A mop plate under a cleaning robot shakes sideways by ±1 mm at 10 Hz. It hangs from a fixed ABS carrier at four points, and each point needs a sliding bearing.

- Carrier: 2 mm thick, with a slot 4.4 mm wide and 6.6 mm long, its length along the shaking direction.
- Below the carrier: a post of the mop plate, 5.4 mm across, with a pilot for an ST2.2 screw.
- Above it: a 7 mm steel washer under the screw's head.
- The screw is driven tight, yet the plate must move freely.
- The cloth's drag, about 7 N over all four, pushes across the slot; the floor pushes the plate up against the carrier.
- Always wet, with household cleaner in the water; no grease.
- 240,000 a year.

Wet, ungreased sliding on ABS points to acetal, which hardly swells and has low friction. The part is a small flanged bush, moulded and parted under its flange.

The neck is 4.2 mm across in the 4.4 mm slot and takes the drag, about 2 N each. It is 2.2 mm long, 0.2 mm more than the carrier is thick. The screw therefore clamps washer, neck and post into one stack, and the carrier stays free between them however tight the screw is.

The flange is 10 mm across and 1 mm thick. It overlaps the slot on both sides at either end of the 2 mm stroke, and spreads the floor's push over more area than the 5.4 mm post would. A 2.4 mm hole clears the screw. The part is round, so it can go in at any angle.

The model, in OpenSCAD:

```openscad
// Mop glide. Its flange slides on the carrier and its neck in the carrier's slot.
//
// z points down in use, so the neck stands up from the flange; z = 0 is the flange's sliding face.

$fn = 96;
eps = 0.01;

SMALL_CLEAR = 2.4;
CARRIER_Z = [71.5, 73.5];
GLIDE_D = 10;
GLIDE_T = 1;
GLIDE_NECK = 4.2;

neck_h = CARRIER_Z[1] - CARRIER_Z[0] + 0.2;

module glide() {
    difference() {
        union() {
            cylinder(d = GLIDE_D, h = GLIDE_T);
            translate([0, 0, -neck_h])
                cylinder(d = GLIDE_NECK, h = neck_h + eps);
        }
        translate([0, 0, -3])
            cylinder(d = SMALL_CLEAR, h = 3 + GLIDE_T + eps);
    }
}

glide();
```
